A rover's laser scanner stands on a hollow column at its nose and brushes past leaves. The part asked for closes the column, carries the scanner and shields its corners.

Datum: centre of the column's top; y points to the rear.
- The column's top is 50 mm square with 20.5 mm corner radii, straight-sided for the upper 14 mm.
- It takes 3.5 mm tapping screws in the middle of its left and right sides, 8 mm below the top.
- The scanner is 58 mm square with 4 mm corner radii and weighs 130 g. Its centre is at y = 7, with four M3 threads in its base on a 49 mm square.
- Its lead leaves the centre of its base; the plug needs a 19 mm opening.
- Something must stand out beyond each scanner corner and take 10 N up or down.
- Mist and splashes. 20 a year.

Plate, fixing tabs and corner guards can be one piece if it is printed. Laser-sintered PA12 needs no tool at 20 a year, doesn't rust and gives a little when knocked.

The plate is 2 mm thick. Two crossed bars, 105 mm long and 16 mm wide, lie at 45 degrees under the scanner's centre and form four wings. Each carries one scanner screw and ends about 13 mm beyond the scanner's corner. A 10 N push at a tip acts 18 mm from the screw hole, where 12.6 mm of width remain: 180 N mm gives 21 MPa, roughly half the nylon's strength.

Three tabs, 18 mm wide and 14 mm deep, hang down on the column's front and sides with 0.25 mm of play. The side tabs have 3.8 mm holes for the tapping screws, so the deck comes off with the scanner still on it. A 19 mm hole under the scanner's centre passes the plug.

The model, in FreeCAD:

```python
"""Scanner deck. It caps the column; four thin wings carry the scanner's corners and stand out to guard them."""

import FreeCAD as App
import Part
from FreeCAD import Vector

SIDES = (1, -1)
CLEAR = {2.5: 2.7, 3: 3.4, 4: 4.5, 5: 5.5, 6: 6.6, 8: 8.4}  # clearance holes
COLUMN_W = 50
DECK_T, DECK_TAB_W, DECK_TAB_H, DECK_SCREW_DROP, DECK_PLAY = 2, 18, 14, 8, 0.25
WING_SPAN, WING_W, SCANNER_BACK = 105, 16, 7  # the scanner stands this far behind the column's middle
SCANNER_HOLES = 49
SCANNER_WAY_D = 19

ORIGIN, X, Z = Vector(0, 0, 0), Vector(1, 0, 0), Vector(0, 0, 1)


def corners_of(width, length):
    return [(x * width / 2, y * length / 2) for x in SIDES for y in SIDES]


def slot(span, width, height):
    r = width / 2
    c = span / 2 - r
    wire = Part.Wire([
        Part.LineSegment(Vector(-c, -r, 0), Vector(c, -r, 0)).toShape(),
        Part.Arc(Vector(c, -r, 0), Vector(c + r, 0, 0), Vector(c, r, 0)).toShape(),
        Part.LineSegment(Vector(c, r, 0), Vector(-c, r, 0)).toShape(),
        Part.Arc(Vector(-c, r, 0), Vector(-c - r, 0, 0), Vector(-c, -r, 0)).toShape(),
    ])
    return Part.Face(wire).extrude(Vector(0, 0, height))


tab = COLUMN_W / 2 + DECK_PLAY + DECK_T / 2
side = 2 * tab + DECK_T
plate = Part.makeBox(side, side, DECK_T, Vector(-side / 2, -side / 2, 0))
uprights = [e for e in plate.Edges if e.BoundBox.ZLength > DECK_T / 2]
plate = plate.makeFillet(tab - DECK_TAB_W / 2, uprights)

wing = slot(WING_SPAN, WING_W, DECK_T)
wings = [wing.rotated(ORIGIN, Z, turn).translated(Vector(0, SCANNER_BACK, 0)) for turn in (45, -45)]

# tabs on the column's front and sides
flap = Part.makeBox(DECK_T, DECK_TAB_W, DECK_TAB_H, Vector(tab - DECK_T / 2, -DECK_TAB_W / 2, -DECK_TAB_H))
tabs = [flap.rotated(ORIGIN, Z, turn) for turn in (180, 270, 0)]

deck = plate.multiFuse(wings + tabs).removeSplitter()

holes = [Part.makeCylinder(SCANNER_WAY_D / 2, DECK_T + 2, Vector(0, SCANNER_BACK, -1))]
for x, y in corners_of(SCANNER_HOLES, SCANNER_HOLES):
    holes.append(Part.makeCylinder(CLEAR[3] / 2, DECK_T + 2, Vector(x, SCANNER_BACK + y, -1)))
holes.append(Part.makeCylinder(CLEAR[3] / 2 + 0.2, WING_SPAN, Vector(-WING_SPAN / 2, 0, -DECK_SCREW_DROP), X))
for hole in holes:
    deck = deck.cut(hole)

result = deck
Part.show(result)
```
